Twelve of these, 240 mm apart, hang the punches under a press brake's ram; each passes on up to 96 kN. Horizontal sizes are from the bend line, heights from the punch's shoulder. The shoulder bears upward from 7 mm in front to 14 mm behind; a tang 13 mm thick and 30 mm high stands at 7 to 20 mm in front. The ram's underside is at 116 mm and its front face 17 mm in front. Between body and ram goes a height wedge, 18 mm thick, sloping 1 in 50 sideways, held from the front by two M6 screws at ±43 mm and 107 mm up, which shift ±18 mm with it. A clamp on the ram hooks in from the front with a lip 2.5 mm deep, 120 to 127 mm up. The tang's jaw rocks on two M10 screws at ±60 mm, 51 mm up, against a 10 mm spring at 39 mm. 1,800 a year.

Pressing force should go straight from the shoulder to the ram. The body therefore rests on the punch's shoulder over 21 × 180 mm, which makes 25 MPa at 96 kN, and the space for the tang is 31 mm high, 1 mm more than the tang, so the tang never touches.

The body is 55 mm thick, from 30 mm in front of the bend line to 25 mm behind. Below, a rear wall backs the tang. Above, a 13 mm front lip rises past the wedge and lies against the ram's front face. Such offset walls waste much metal from bar; at 1,800 a year I forge them in C45 and mill the working faces. Blackening protects them.

The wedge's seat slopes 1 in 50, and two slots in the lip let its screws travel 18 mm each way, which trims the height by 0.36 mm. The slots are level, so the screws rise or fall in them by as much. They are therefore 7 mm wide, which leaves an M6 screw 0.5 mm above and below; at the usual 6.6 mm it would have 0.3 mm and bind after 15 mm, at 0.30 mm of trim. A groove 3 mm deep and 10 mm high takes the clamp's lip with play. The M10 threads are 24 mm deep, and the spring has an 11 mm pocket.

The part in FreeCAD (millimetres):

```python
"""Holder body.

Heights (z) count from the floor, with the punch's shoulder at 1117; y = 0 is the bend line, and the front lies toward -y.
"""

import FreeCAD as App
import Part
from FreeCAD import Vector

BACK = Vector(0, 1, 0)
PITCH = {2.5: 0.45, 3: 0.5, 4: 0.7, 5: 0.8, 6: 1, 8: 1.25, 10: 1.5, 12: 1.75, 16: 2, 20: 2.5, 24: 3, 30: 3.5}
RAM_BOTTOM = 1233
RAM_STEP = (-17, 1293)
HOLDER_W = 180
HOLDER_SCREW_X = (-60, 60)
HOLDER_Y = (-30, 25)
HOLDER_TOP = 1263
TANG_Y = (-20, -7)
TANG_H = 30
SHOULDER_Z = 1117
CLAMP_Z = (1237, 1309)
WEDGE_L, WEDGE_H, WEDGE_SLOPE, WEDGE_SCREW_X = 216, 18, 0.02, (-43, 43)
WEDGE_SLOT_W = 7  # the M6 screws rise or fall 0.36 in their level slots as the wedge shifts 18
JAW_SCREW_Z = 1168
JAW_SPRING_Z = 1156
SPRING_POCKET = 8


def block(x, y, z):
    """A box between two values on each axis; one number is a width about 0."""
    spans = [s if isinstance(s, tuple) else (-s / 2, s / 2) for s in (x, y, z)]
    return Part.makeBox(*(b - a for a, b in spans), Vector(*(a for a, b in spans)))


def drilled(points, way, d, depth):
    return [Part.makeCylinder(d / 2, depth, Vector(*p), way) for p in points]


def tapped(points, way, m, depth):
    """Blind tapped holes; the core drill goes three pitches further."""
    return drilled(points, way, m, depth) + drilled(points, way, m - PITCH[m], depth + 3 * PITCH[m])


def slot(a, b, width, span):
    """A slot along x between the end centres a and b, given in (x, z), cut through a span of y."""
    (x1, z), (x2, _), r, y = a, b, width / 2, span[0]
    p1, p2 = Vector(x1, y, z - r), Vector(x2, y, z - r)
    p3, p4 = Vector(x2, y, z + r), Vector(x1, y, z + r)
    wire = Part.Wire([
        Part.LineSegment(p1, p2).toShape(),
        Part.Arc(p2, Vector(x2 + r, y, z), p3).toShape(),
        Part.LineSegment(p3, p4).toShape(),
        Part.Arc(p4, Vector(x1 - r, y, z), p1).toShape(),
    ])
    return Part.Face(wire).extrude(Vector(0, span[1] - y, 0))


def prism(axis, section, span):
    """Extrudes a section along an axis. It is drawn in (y, z) for X and (x, z) for Y."""
    a, b = span if isinstance(span, tuple) else (-span / 2, span / 2)
    if axis == "X":
        points, way = [Vector(a, u, v) for u, v in section], Vector(b - a, 0, 0)
    else:
        points, way = [Vector(u, a, v) for u, v in section], Vector(0, b - a, 0)
    return Part.Face(Part.makePolygon(points + points[:1])).extrude(way)


def wedge_section(top):
    z, rise = RAM_BOTTOM - WEDGE_H, WEDGE_SLOPE * WEDGE_L / 2
    return [(-WEDGE_L / 2, z - rise), (WEDGE_L / 2, z + rise), (WEDGE_L / 2, top), (-WEDGE_L / 2, top)]


(front, back), seat, roof, step = HOLDER_Y, TANG_Y[1], SHOULDER_Z + TANG_H + 1, RAM_STEP[0]
body = prism("X", [(seat, SHOULDER_Z), (back, SHOULDER_Z), (back, HOLDER_TOP), (front, HOLDER_TOP), (front, roof), (seat, roof)], HOLDER_W)

cuts = [prism("Y", wedge_section(HOLDER_TOP), (step, back))]
cuts.append(block(HOLDER_W, (front, front + 3), (CLAMP_Z[0] - 2, CLAMP_Z[0] + 8)))  # the clamp's lip hooks in here
for x in WEDGE_SCREW_X:
    z = RAM_BOTTOM - WEDGE_H / 2
    cuts.append(slot((x - 18, z), (x + 18, z), WEDGE_SLOT_W, (front, step)))
cuts += tapped([(x, front, JAW_SCREW_Z) for x in HOLDER_SCREW_X], BACK, 10, 24)
cuts += drilled([(0, front, JAW_SPRING_Z)], BACK, 11, SPRING_POCKET)
for tool in cuts:
    body = body.cut(tool)

result = body
Part.show(result)
```
